- The owner turns this by hand to set a mower's cutting height: eleven settings over 300°, up to 1 Nm.
- Datum: the shaft's upright axis, heights from the lawn.
- Shaft: 10 mm round, ending in a 7 mm square from z 246 to 259. A rubber O-ring on the round part at z 241 stands about 10.7 mm across.
- The cover's floor below lies at z 247, with an 18 mm hole for whatever goes down to the shaft. Under it, the top of the shaft's bearing, about 16 mm across, lies at z 230.
- Setting marks on that floor start at radius 28.5 and must stay visible; the knob must show which one is set.
- Total height limit of the mower: z 300.
- It comes off for service without tools.
- When the mower lies on its back, up to 118 N presses on it.
- Outdoors, wet hands or gloves. 100,000 a year.

A gloved hand turns a bar more easily than a round rim. The grip is therefore 14 mm wide and 50 mm long; 1 Nm then takes 20 N at each end. It stands on a 52 mm disc that stops short of the marks, and a notch at one end is the pointer.

PA6 is tough enough for the square drive and moulds in one piece. Two pockets from below leave side walls of about 2 mm in the grip, so it does not sink there. Beside the one corner of the socket that is filled, the grip is about 6 mm thick, and a shallow sink may show on that flank.

A 14.6 mm stem reaches through the cover to z 235. Its bore, 10.1 mm at the seat, squeezes the O-ring, which holds the knob yet lets it be pulled off. A small groove lets air out of the blind bore past the ring.

The square socket continues above the shaft's end, so the knob lands on the shoulders at z 246. There 118 N on about 23 mm² gives 5 MPa.

A plain square would let the knob go back on in four ways, and three of them put the pointer wrong by three settings or more. So one corner of the socket, 45° clockwise of the pointer from above, is filled to 2.8 mm from the axis. The shaft's other corners reach 4.95 mm, so a misplaced knob stays 12.5 mm high, clear of the O-ring. Even on a shaft end chamfered to 7 mm across, the fill then rests on 2 mm², and a push of 50 N gives 25 MPa. A fill to only 4.3 mm would meet 0.4 mm² and be crushed, at over 100 MPa. Two opposite corners still drive; the third full one has no partner to balance its push. So 1 Nm puts about 167 N on each of the two, 3 mm from the axis, or 14.5 MPa on a band 1 mm wide and 11.5 mm long.

The shaft's designer is asked to flatten the same corner of the square to 2.5 mm from the axis, from z 246 to 259; the knob does not go onto a full square. The shaft's lower end must fit the part that it turns in one way only, too. So the same flat is asked for there, and the same fill is asked of that part's designer.

CAD program (CadQuery, mm):

```python
"""Knob."""

import math
import cadquery as cq

WALL = 3
DRAFT = 1
DIAL_FLOOR = 247
KNOB_D = 52
KNOB_GRIP = (14, 50)
KNOB_TOP = 266
SHAFT_D = 10
SHAFT_SQUARE = 7
SQUARE_L = 13
SHAFT_Z = (140, 259)
KNOB_STEM_Z = 235
KNOB_VENT = 1.2
KNOB_KEY = 2.8  # from the axis to the fill in one corner of the socket; the shaft's flat lies at 2.5
KNOB_FOOT = DIAL_FLOOR + 1
KNOB_SEAT_Z = SHAFT_Z[1] - SQUARE_L


def lean(height, draft=DRAFT):
    return abs(height) * math.tan(math.radians(draft))


def post(d, z0, z1, draft=DRAFT, x=0):
    """A round boss or hole, d across at z0, that narrows by the draft on its way to z1."""
    direction = (0, 0, 1 if z1 > z0 else -1)
    return cq.Solid.makeCone(d / 2, d / 2 - lean(z1 - z0, draft), abs(z1 - z0), (x, 0, z0), direction)


def oblong(width, length, radius):
    return cq.Sketch().rect(width, length).vertices().fillet(radius)


def block(width, length, radius, z0, z1, draft=DRAFT):
    """A pad or pocket with that plan at z0, which narrows by the draft on its way to z1."""
    inset = lean(z1 - z0, draft)
    start = oblong(width, length, radius)
    end = oblong(width - 2 * inset, length - 2 * inset, radius - inset)
    return (
        cq.Workplane("XY", origin=(0, 0, z0))
        .placeSketch(start, end.moved(cq.Location(cq.Vector(0, 0, z1 - z0))))
        .loft(ruled=True)
    )


foot, (width, length) = KNOB_FOOT, KNOB_GRIP

grip = block(width, length, 4, foot + 1, KNOB_TOP, draft=2).faces(">Z").edges().fillet(2)
skirt = (
    cq.Workplane("XZ")
    .polyline([(0, foot), (KNOB_D / 2, foot), (KNOB_D / 2 - 0.1, foot + 1.8), (KNOB_D / 2 - 1.2, foot + WALL), (0, foot + WALL)])
    .close()
    .revolve(360, (0, 0), (0, 1))
)
knob = grip.union(skirt).union(post(14.6, foot, KNOB_STEM_Z))

knob = (
    knob
    .cut(post(SHAFT_D + 0.1, KNOB_SEAT_Z, KNOB_STEM_Z, draft=-0.55))  # an O-ring on the shaft grips it here
    .cut(post(KNOB_VENT, KNOB_SEAT_Z, KNOB_STEM_Z, draft=-0.55, x=SHAFT_D / 2))  # a groove lets the air out of the blind bore, past that ring
    .cut(post(SHAFT_D + 1.2, KNOB_STEM_Z, KNOB_STEM_Z + 1.5, draft=20))
)

# for the square end of the dial's shaft
knob = knob.cut(block(SHAFT_SQUARE + 0.1, SHAFT_SQUARE + 0.1, 0.2, KNOB_TOP - 2.5, KNOB_SEAT_Z, draft=-0.55))

# one corner is filled, so the knob goes on in one way only
key = (
    block(2.6, 5.6, 0.2, KNOB_SEAT_Z + 0.5, KNOB_TOP - 2, draft=-0.55)
    .translate((KNOB_KEY + 1.3, 0, 0))
    .rotate((0, 0, 0), (0, 0, 1), 225)
)
knob = knob.union(key)

pocket = block(width - 4.4, 14.6, 0.8, foot, KNOB_TOP - 2.5)
for s in (1, -1):
    knob = knob.cut(pocket.translate((0, s * 14.7, 0)))

pointer = cq.Workplane("XY", origin=(0, 5.5 - length / 2, KNOB_TOP)).box(1.6, 6, 1.2)
knob = knob.cut(pointer)

result = knob
```
